- Pull rod of the spring pack that helps a robot's shoulder lift its arm. Positions are from the end face of the eye it pulls.
- The eye is cast iron, with an M30 × 2 thread 38 mm deep in that face.
- Two greased bronze bushes, bore 50 mm, lie 15 to 55 and 251 to 291 mm from the face.
- The springs push a piston, bore 50 mm, away from the eye. The piston pushes the rod through a thrust washer, 51 × 66 × 3 mm, whose far side lies at 621 mm. Behind it the piston leaves a pocket Ø67 and 14 mm deep.
- Pull: 12 to 25 kN, never reversing, over a 193 mm stroke.
- The rod is screwed in and out with the pack closed. Only its far end can be reached, through a Ø68 hole.
- Dust outside; 150 a year.

A long, round part that slides under load suggests turned 42CrMo4, ground and hard chromed where it runs in the bushes. At Ø49.92 it has 0.08 mm of play in them.

The M30 thread ends at a full-diameter shoulder that seats on the eye. Tightened to 250 N m it clamps with about 250 / (0.2 × 0.03) = 42 kN. That exceeds the 25 kN pull, so the joint stays closed. The thinnest section is the thread's relief, Ø27.2 or 581 mm², which carries the clamping force at 72 MPa.

The other end has a Ø64 head, 14 mm thick, which bears on the thrust washer and fills the piston's pocket flush. A 17 mm hexagon socket, 18 mm deep, is broached into it, because a key from behind is the only way to turn the rod.

The part in FreeCAD (millimetres):

```python
"""Balancer rod. Its thread points to +Z. The eye's end face lies at z = 344.9, and distances from it run toward -Z."""

import math
import FreeCAD as App
import Part
from FreeCAD import Vector


def polar(radius, angle, centre=(0, 0)):
    return centre[0] + radius * math.cos(math.radians(angle)), centre[1] + radius * math.sin(math.radians(angle))


def circle_of(count, diameter, first=0, centre=(0, 0)):
    return [polar(diameter / 2, first + 360 * k / count, centre) for k in range(count)]


SHOULDER = (-350, 750)
LEAN = 2
RELIEF_WIDTH, RELIEF_DEPTH = 3, 1.4
TRUNNION = (SHOULDER[0] + 680, SHOULDER[1] - 20)
EYE_AT = polar(240, -7)
PULL_ROD, PULL_HEAD, PULL_HEAD_THICK, PULL_KEY, PULL_THREAD = 50, 64, 14, 17, 30
PISTON_FACE = 274
PISTON_THICK = 16
PISTON_BACK = PISTON_FACE + PISTON_THICK
EYE_BLOCK = (60, 96)
EYE = polar(math.hypot(*EYE_AT), math.degrees(math.atan2(EYE_AT[1], EYE_AT[0])) + LEAN, SHOULDER)
EYE_REACH = math.dist(EYE, TRUNNION)
PULL_ROD_NOSE = EYE_BLOCK[1] - EYE_REACH


def broken(profile):
    """A turned profile (radius, z) or (radius, z, chamfer) as plain points."""
    points = []
    for before, here, after in zip([profile[-1], *profile], profile, [*profile[1:], profile[0]]):
        size = here[2] if len(here) > 2 else 0
        if size:
            for other in (before, after):
                share = size / math.dist(here[:2], other[:2])
                points.append(tuple(h + (o - h) * share for h, o in zip(here[:2], other)))
        else:
            points.append(here[:2])
    return points


def turned(profile):
    """Revolves a half section (radius, z) about Z."""
    points = [Vector(r, 0, z) for r, z in broken(profile)]
    face = Part.Face(Part.makePolygon(points + points[:1]))
    return face.revolve(Vector(0, 0, 0), Vector(0, 0, 1), 360)


def threaded_end(d, shoulder, length):
    """A thread that runs from its tip, toward +Z, to a relief at the shoulder."""
    root = d / 2 - RELIEF_DEPTH
    return [(0, shoulder - length), (d / 2, shoulder - length, 1.5), (d / 2, shoulder - RELIEF_WIDTH), (root, shoulder - RELIEF_WIDTH), (root, shoulder)]


PULL_NECK, PULL_THREAD_LENGTH, PULL_PLAY = PISTON_BACK - PULL_HEAD_THICK, 34, 0.08
KEY_DEPTH, KEY_HOLE = 18, (PULL_KEY - 0.5, 22)  # the hexagon socket by which the rod is turned
PULL_ROD_PROFILE = [(0, -PISTON_BACK), (PULL_HEAD / 2, -PISTON_BACK, 1), (PULL_HEAD / 2, -PULL_NECK, 0.5), ((PULL_ROD - PULL_PLAY) / 2, -PULL_NECK), ((PULL_ROD - PULL_PLAY) / 2, -PULL_ROD_NOSE, 2),
                    *[(r, -z, *rest) for r, z, *rest in threaded_end(PULL_THREAD, PULL_ROD_NOSE, PULL_THREAD_LENGTH)][::-1]]


def hexagon(across, z):
    points = [Vector(x, y, z) for x, y in circle_of(6, across / math.cos(math.radians(30)))]
    return Part.Face(Part.makePolygon(points + points[:1]))


rod = turned(PULL_ROD_PROFILE)
rod = rod.cut(Part.makeCylinder(KEY_HOLE[0] / 2, KEY_HOLE[1], Vector(0, 0, -PISTON_BACK)))
rod = rod.cut(hexagon(PULL_KEY, -PISTON_BACK).extrude(Vector(0, 0, KEY_DEPTH)))

result = rod
Part.show(result)
```
